- The piece of a height gauge that touches the work: its flat underside measures, and its front edge scratches lines into steel.
- Datum: the measuring plane under the tip, and the upright end face of the steel holder behind it.
- That end face is 10 mm wide. It starts 0.2 mm above the measuring plane and ends 8.66 mm above it. From there the holder's top slopes at 30°.
- The tip is brazed to this face and may reach 20 mm in front of it.
- 20 N presses down on the front edge, and the tip is also dragged sideways along the work.
- Users resharpen the edge. The measuring plane must not shift when they do.
- It rests on hard surface plates, among fine dust.
- Quantity: 2,000 a year.

Scratching steel and sliding on plates in dust would soon wear a steel edge, so the tip is tungsten carbide.

It is a plain wedge, 10 mm wide like the holder. Its top carries on the holder's 30° slope down to the measuring plane, which makes it 8.66 / tan 30° = 15 mm long. The flat underside runs the whole length and ends in the scribing edge. Resharpening takes material from the sloping top only, so the edge moves back a little but the measuring plane stays where it was.

The rear face is upright and flat for brazing. The underside stands 0.2 mm lower than the steel, so the steel never touches the plate. With 20 N on the edge, the joint bends with 20 x 15 = 300 N·mm over a face 10 x 8.46 mm: 300 / 119 = 2.5 MPa, little for a silver-brazed joint.

Carbide can't be milled with ordinary cutters. The wedge has one outline through its whole width, so a wire cuts it by erosion, and it is ground after brazing.

CAD program (CadQuery, mm):

```python
"""Scriber tip. The measuring plane is z = -25, the holder's end face x = -126, and the edge points to -x."""

from math import radians, tan
import cadquery as cq

DROP = 25
SHANK_W = 10
POINT_X = -141
TIP_L = 15
BEVEL = 30


def bevel_at(x):
    return -DROP + (x - POINT_X) * tan(radians(BEVEL))


TIP_OUTLINE = [(POINT_X, -DROP), (POINT_X + TIP_L, -DROP), (POINT_X + TIP_L, bevel_at(POINT_X + TIP_L))]

tip = cq.Workplane("XZ").polyline(TIP_OUTLINE).close().extrude(SHANK_W / 2, both=True)

result = tip
```
